Travel and lift limits on a concrete spreader are sensed by inductive switches, which sit on the machine's painted beams and plates. We need the seat between switch and steelwork.

- The switch is 40 mm wide, 120 mm tall and weighs 250 g.
- Two M5 x 16 screws hold it, 50 mm apart on its centre line. 8 mm of each screw lies inside the switch.
- The seats go on closed hollow sections with 8 to 10 mm walls and on a 10 mm plate. Water must not get into the sections.
- Two of the six seats on each machine overhang lengthwise: one by 40 mm past the side of its section, one by 20 mm past the edge of the plate.
- The hall is wet and gritty, and the machine shakes.
- A switch must be replaceable from the front with one key.
- 72 a year.

Tapping the beams themselves would open closed sections to water. I put the threads in a separate pad that is welded on before painting.

It is laser cut from 10 mm S235, which welds easily and carries almost no load here. The screws reach 8 mm into it, 1.6 times their diameter, and end 2 mm short of the beam. Both M5 holes lie on the centre line, 50 mm apart.

The pad is 50 mm wide, so 5 mm shows on each side of the switch. It is 80 mm tall, which leaves 15 mm beyond each hole centre. The switch is longer than that and simply overhangs. The corners have a 4 mm radius, so the weld and the paint run round them. The two seats that overhang are welded only along the three sides that lie on steel, which is plenty for a 250 g switch. Behind them, the open joint and the open end of the outer screw hole are closed with paintable sealant.

The model, in build123d:

```python
"""Sensor pad."""

from collections import namedtuple
from build123d import *

Plate = namedtuple("Plate", "w h t")
EDGE_BREAK = 0.5  # chamfer on the edges that broken picks; this pad has none
SENSOR_PAD = Plate(50, 80, 10)
SENSOR_HOLES = [(0, -25), (0, 25)]
X = Vector(1, 0, 0)
Z = Vector(0, 0, 1)
ON_BASE = (Align.CENTER, Align.CENTER, Align.MIN)


def at(x=0, y=0, z=0, up=Z, right=None):
    """A frame with its z axis along up; where that is level, its y axis points to the roof."""
    if right is None:
        right = X if abs(up.normalized().Z) > 0.999 else Z.cross(up)
    return Plane((x, y, z), x_dir=right, z_dir=up).location


def spots(points, z=0, up=Z):
    return [at(x, y, z, up) for x, y in points]


def rounded(w, h, radius):
    with BuildSketch() as sketch:
        RectangleRounded(w, h, radius) if radius else Rectangle(w, h)
    return sketch.sketch


def bosses(frames, d, height, mode=Mode.ADD):
    with Locations(*frames):
        Cylinder(d / 2, height, align=ON_BASE, mode=mode)


def holes(frames, d, depth):
    """Holes along the z axis of each frame."""
    bosses(frames, d, depth, Mode.SUBTRACT)


def cut_plate(sketch, t, *patterns, broken=None):
    """A plate with patterns of holes, each (points, diameter); broken: picks the edges that are chamfered."""
    with BuildPart() as part:
        extrude(sketch, t)
        if broken:
            chamfer(broken(part), EDGE_BREAK)
        for points, d in patterns:
            holes(spots(points), d, t)
    return part.part


def square_plate(size, corner=0, *patterns, broken=None):
    return cut_plate(rounded(size.w, size.h, corner), size.t, *patterns, broken=broken)


result = square_plate(SENSOR_PAD, 4, (SENSOR_HOLES, 5))
```
